Design the spine of a 12 kV circuit breaker's housing. Three poles stand on its rear part, and it encloses the spring drive in front. 1500 a year; dusty, sometimes damp. Datum in mm: x forward from the pole axes, y from the middle, z from the floor.

- Side plates: 588 over both. Truck: top at z 53, rear end at x -86.
- Poles: y 0 and ±210, standing at z 120; M10 at x -68 and 52, 47 either side of each axis, each with a steel pad 50 x 23 x 5 under the deck. Rod and cooling air pass between the bolts. A short circuit pushes a pole sideways with 1.7 kN at z 431.
- Main shaft: x 162, z 176, hubs 38 across. Three stops at z 238, each on two M8, 18 apart.
- Back wall, x 140: board standoffs 7.1 at y 131/259, z 381/459.
- Roof, z 487: M6 at x 182/246, y -210; M40 elbow at x 268, y -150.
- Cover, x 301: M5 at y ±225, z 471.5.

The poles need a low deck and the drive a tall box, so the housing is stepped. One 3 mm sheet of S235 is laser-cut and bent five times into apron, deck, slope, back wall and roof, with no seam across the path of the poles' load.

At 1.7 kN, a pole tips with 1700 N x 311 mm = 529 N m. Over 94 mm between bolts that is 5.6 kN, or 2.8 kN on each of two bolts. The front bolts stand 38 mm from the slope's bend. Even if the pole's foot kept the sheet level there, a 76 mm strip of bare deck would take 2.8 kN x 38 mm / 2 = 53 N m, or 470 MPa, twice the yield of S235. So the 5 mm pads under the bolts reach to the bends. This sum does not prove the pads: a pole on the first housing must be pulled with 1.7 kN at z 431, and the deck must stay flat.

The wall behind the main shaft slopes at 72°. A vertical wall at x 140 would come within 19 mm of the shaft's axis, which is the radius of its hubs. The slope leaves 48 mm, and the stops are bolted to it.

Each rod's opening is 94 x 74 mm. Its 30 mm corners leave over 19 mm of deck to the nearest bolt hole. Three 106 x 20 mm windows in the apron let cooling air in. The roof ends in a 22 mm lip for the cover's nuts.

The part in CadQuery (millimetres):

```python
"""Wrapper. Apron, pole deck, slope, back wall and roof, bent from one sheet."""

from math import atan2, cos, degrees, hypot, radians, sin, tan
import cadquery as cq

POLE_PITCH = 210
POLE_YS = (-POLE_PITCH, 0, POLE_PITCH)
SKIRT_X = -26
FOOT_BOLTS = [(x, y) for x in (-68, 52) for y in (-47, 47)]  # (x, y)
WALL, HALF_W = 3, 294
REAR_X, SLOPE_X, BACK_X, FRONT_X = -86, 90, 140, 301
BASE_Z, DECK_Z, KNEE_Z, ROOF_Z = 53, 120, 274, 487
SLOPE = degrees(atan2(KNEE_Z - DECK_Z, BACK_X - SLOPE_X))
LIP = 22
WINDOW_W, WINDOW_H, WINDOW_Z = 106, 20, 88
STOP_Z = 238
STOP_PITCH = 18
ELBOW_X = 268
ELBOW_Y = -150
COVER_SCREWS = [(y, ROOF_Z - 15.5) for y in (-225, 225)]  # (y, z)
MAIN = (162, 176)
MAIN_SWING = 40
DRIVE_R, DRIVE_ANGLE = 55, MAIN_SWING / 2
YOKE_PITCH = 64
BOARD_Y = 195
BOARD_Z = 420
BOARD_W = 140
BOARD_H = 90
BOARD_HOLES = [(u * (BOARD_W / 2 - 6), v * (BOARD_H / 2 - 6)) for u in (-1, 1) for v in (-1, 1)]

LEVER_HOOK_X = MAIN[0] + DRIVE_R * cos(radians(DRIVE_ANGLE))
YOKE_SCREWS = [(LEVER_HOOK_X + s * YOKE_PITCH / 2, -POLE_PITCH) for s in (-1, 1)]  # (x, y)
WELD_NUT_HOLE = {5: 7, 6: 8, 8: 10.5, 10: 12.5}


def round_bends(sheet, corners, r):
    """Round the sheet's long edges that pass through the corners (x, z)."""
    return (
        sheet.edges("|Y")
        .filter(lambda e: any(hypot(e.Center().x - x, e.Center().z - z) < 0.01 for x, z in corners))
        .fillet(r)
    )


# The sheet's outside and inside, from the front lip to the foot of the apron
line = [(FRONT_X, ROOF_Z - LIP), (FRONT_X, ROOF_Z), (BACK_X, ROOF_Z), (BACK_X, KNEE_Z), (SLOPE_X, DECK_Z), (REAR_X, DECK_Z), (REAR_X, BASE_Z)]
inside = [
    (FRONT_X - WALL, ROOF_Z - LIP),
    (FRONT_X - WALL, ROOF_Z - WALL),
    (BACK_X + WALL, ROOF_Z - WALL),
    (BACK_X + WALL, KNEE_Z - WALL * tan(radians(90 - SLOPE) / 2)),
    (SLOPE_X + WALL * tan(radians(SLOPE) / 2), DECK_Z - WALL),
    (REAR_X + WALL, DECK_Z - WALL),
    (REAR_X + WALL, BASE_Z),
]
sheet = (
    cq.Workplane("XZ", origin=(0, HALF_W, 0))
    .polyline(line + inside[::-1])
    .close()
    .extrude(2 * HALF_W)
)
sheet = round_bends(sheet, [inside[1], inside[2], line[3], line[4], inside[5]], WALL)
sheet = round_bends(sheet, [line[1], line[2], inside[3], inside[4], line[5]], 2 * WALL)

rear = cq.Workplane("YZ", origin=(REAR_X, 0, 0))
back = cq.Workplane("YZ", origin=(BACK_X, 0, 0))
front = cq.Workplane("YZ", origin=(FRONT_X, 0, 0))
deck = cq.Workplane("XY", origin=(0, 0, DECK_Z))
roof = cq.Workplane("XY", origin=(0, 0, ROOF_Z))
stop_x = SLOPE_X + (STOP_Z - DECK_Z) / tan(radians(SLOPE))
inward = (sin(radians(SLOPE)), 0, -cos(radians(SLOPE)))
slope = cq.Workplane(cq.Plane(origin=(stop_x, 0, STOP_Z), xDir=(0, 1, 0), normal=inward))

pole_windows = (
    rear.pushPoints([(y, WINDOW_Z) for y in POLE_YS])
    .rect(WINDOW_W, WINDOW_H)
    .extrude(WALL)
    .edges("|X")
    .fillet(1)
)
back_slots = back.pushPoints([(s * POLE_PITCH, 424) for s in (-1, 1)]).slot2D(18, 13, 90).extrude(WALL)
stop_holes = slope.rarray(POLE_PITCH, STOP_PITCH, 3, 2).circle(9 / 2).extrude(WALL)

# Openings for the rods and their cooling air, pole bolts, standoffs, cover screws, tension screws and the elbow (gland hole M40)
rod_openings = (
    deck.pushPoints([(SKIRT_X / 2, y) for y in POLE_YS])
    .rect(94, 74)
    .extrude(-WALL)
    .edges("|Z")
    .fillet(30)
)
foot_holes = deck.pushPoints([(x, y + v) for y in POLE_YS for x, v in FOOT_BOLTS]).circle(11 / 2).extrude(-WALL)
board_holes = back.pushPoints([(BOARD_Y + u, BOARD_Z + v) for u, v in BOARD_HOLES]).circle(7.1 / 2).extrude(WALL)
cover_holes = front.pushPoints(COVER_SCREWS).circle(WELD_NUT_HOLE[5] / 2).extrude(-WALL)
yoke_holes = roof.pushPoints(YOKE_SCREWS).circle(6.6 / 2).extrude(-WALL)
elbow_hole = roof.pushPoints([(ELBOW_X, ELBOW_Y)]).circle(40.4 / 2).extrude(-WALL)

result = (
    sheet.cut(pole_windows)
    .cut(back_slots)
    .cut(stop_holes)
    .cut(rod_openings)
    .cut(foot_holes)
    .cut(board_holes)
    .cut(cover_holes)
    .cut(yoke_holes)
    .cut(elbow_hole)
)
```
